Users open our rope clamp by pulling on this part with a finger and thumb, sometimes in gloves. It is fixed for good in a hardened steel tab, 2 mm thick, with a 3.0 mm hole; take the tab's outer face as datum. Both sides of the tab can be reached before assembly. There must be at least 7.5 mm between that face and the part the fingers hook behind.

The normal pull is about 20 N, straight out. The worst case is a thumb's full force of 100 N, sideways on the gripped end. It will be wet and muddy. Make 8,000 a year.

The sideways 100 N governs. The button's underside sits 8.4 mm off the tab and the button is 3 mm thick, so the force acts 9.9 mm out. A collar, 4 mm across and 2.2 mm long, shortens the free stem, and a 0.5 mm fillet moves the weakest section another half millimetre out. There a 2.5 mm stem sees 100 × 7.2 / 1.53 mm³ = 470 MPa. Cold-drawn 304 yields at 500, so it holds a push at mid-button, with little to spare.

The piece is turned from bar in one go. A 2.9 mm spigot passes through the tab and is peened into a 4.2 mm head; the collar is the shoulder to peen against. The bar is used as drawn: it still peens, while annealed 304 yields at little over 200 MPa and would let the stem bend. The button is 5.5 mm across with its edges broken by 0.4 mm.

CAD program (CadQuery, mm):

```python
"""Knob. Z = 0 is the tab's inner face, under the peened head; the datum, the tab's outer face, is at Z = -2, and the button points to -Z."""

import cadquery as cq

PLAY = 0.1
CATCH_T = 2
STEM_HOLE = 3
KNOB_D, KNOB_H, KNOB_EDGE, STEM_D, STEM_LENGTH = 5.5, 3, 0.4, 2.5, 8.4
STEM_FILLET = 0.5
STEM_HEAD, COLLAR = (4.2, 0.8, 0.3), (4, 2.2)  # collar: diameter, length


def head(d, h, edge):
    """Profile of a chamfered head that stands on z = 0, from the axis outward."""
    return [(0, h), (d / 2 - edge, h), (d / 2, h - edge), (d / 2, 0)]


def shank(steps):
    tops = [0, *(depth for _, depth in steps)]
    return [(d / 2, -z) for (d, depth), top in zip(steps, tops) for z in (top, depth)]


r, top, e = KNOB_D / 2, -CATCH_T - STEM_LENGTH, KNOB_EDGE
button = [(r - e, top), (r, top - e), (r, top - KNOB_H + e), (r - e, top - KNOB_H), (0, top - KNOB_H)]
stem = [(STEM_D / 2, z) for z in (-CATCH_T - COLLAR[1], top)]
collar = shank([(STEM_HOLE - PLAY, CATCH_T), (COLLAR[0], CATCH_T + COLLAR[1])])

result = (
    cq.Workplane("XZ")
    .polyline([*head(*STEM_HEAD), *collar, *stem, *button])
    .close()
    .revolve(360, (0, 0, 0), (0, 1, 0))
    # the stem has the smallest radius: its two end circles
    .edges("%CIRCLE")
    .edges(cq.selectors.RadiusNthSelector(0))
    .fillet(STEM_FILLET)
)
```
